Two angular contact bearings, 28 mm outside, sit in a round housing of 50 mm diameter at the top of a ball screw. This part holds their outer rings down. Measured from the housing's upper face, the upper ring lies 2 mm deep, and the pair may be up to 0.3 mm narrower than nominal. The ring's face runs from 23.5 to 28 mm diameter. A 22 mm lock nut turns on the screw from 1 to 9 mm above the housing's face. The housing has four M4 threads, 11 mm deep, on a 37 mm circle. When the lift is driven onto its lower stop the screw pushes up with 2,080 N. Overhead is a pocket of 52 mm diameter, its roof 12 mm above the housing's face. Yearly need: 60.

The cap must press on the outer rings whatever the pair's exact width, and clear the turning nut. It is turned from aluminium bar, 48 mm across, and its screw holes are cut on the mill.

A 27.9 mm spigot enters the housing's bore. It is 2.5 mm long where the ring lies 2 mm deep, so 0.5 mm stays open under the flange. With the narrowest pair 0.2 mm is still left, and the screws always clamp the bearings.

The 23 mm bore passes the lock nut with 0.5 mm all round. The flange is 7 mm thick and ends 7.5 mm above the housing, inside the pocket.

Counterbores sink the M4 heads and leave 2.5 mm beneath them. At 2,080 N each screw takes 520 N; sheared round a 7 mm head that is about 9.5 MPa.

The model, in FreeCAD:

```python
"""Bearing cap. Clamps the outer rings. The flange's underside is at z = 0, nominally 0.5 mm above the housing's upper face."""

import math
import FreeCAD as App
import Part
from FreeCAD import Vector


def polar(radius, angle):
    return radius * math.cos(math.radians(angle)), radius * math.sin(math.radians(angle))


def circle_of(radius, count, start=0):
    return [polar(radius, start + k * 360 / count) for k in range(count)]


CLEAR = {3: 3.4, 4: 4.5, 5: 5.5, 6: 6.6, 8: 9}
SINK_D = {3: 6, 4: 8, 5: 9.5, 6: 11, 8: 14}
SINK_DEPTH = {3: 3.5, 4: 4.5, 5: 5.5, 6: 6.5, 8: 8.5}
LEAD_IN = 0.5  # chamfer on bores, spigots and rims
LOOSE_PLAY = 0.1
FIXED_D = 28
CAP_D = 48
CAP_T = 7
CAP_SPIGOT = 2.5
CAP_BORE = 23
CAP_BOLTS = circle_of(18.5, 4, 45)


def bore(d, depth, top):
    return Part.makeCylinder(d / 2, depth, top - Vector(0, 0, depth))


def counterbored(size, through, top):
    return bore(CLEAR[size], through, top).fuse(bore(SINK_D[size], SINK_DEPTH[size], top))


def half_section(corners):
    """The half section of a turned piece, from corners (diameter, z) or (diameter, z, chamfer)."""
    points = [Vector(d / 2, 0, z) for d, z, *_ in corners]
    outline = []
    for i, (point, corner) in enumerate(zip(points, corners)):
        if len(corner) == 3:
            size = corner[2]
            for neighbour in (points[i - 1], points[(i + 1) % len(points)]):
                outline.append(point + (neighbour - point).normalize() * size)
        else:
            outline.append(point)
    return Part.Face(Part.makePolygon(outline + outline[:1]))


spigot = FIXED_D - LOOSE_PLAY
cap = half_section([(CAP_BORE, -CAP_SPIGOT), (spigot, -CAP_SPIGOT, LEAD_IN), (spigot, 0), (CAP_D, 0), (CAP_D, CAP_T, LEAD_IN), (CAP_BORE, CAP_T, LEAD_IN)]).revolve(Vector(0, 0, 0), Vector(0, 0, 1), 360)
for x, y in CAP_BOLTS:
    cap = cap.cut(counterbored(4, CAP_T, Vector(x, y, CAP_T)))

result = cap
Part.show(result)
```
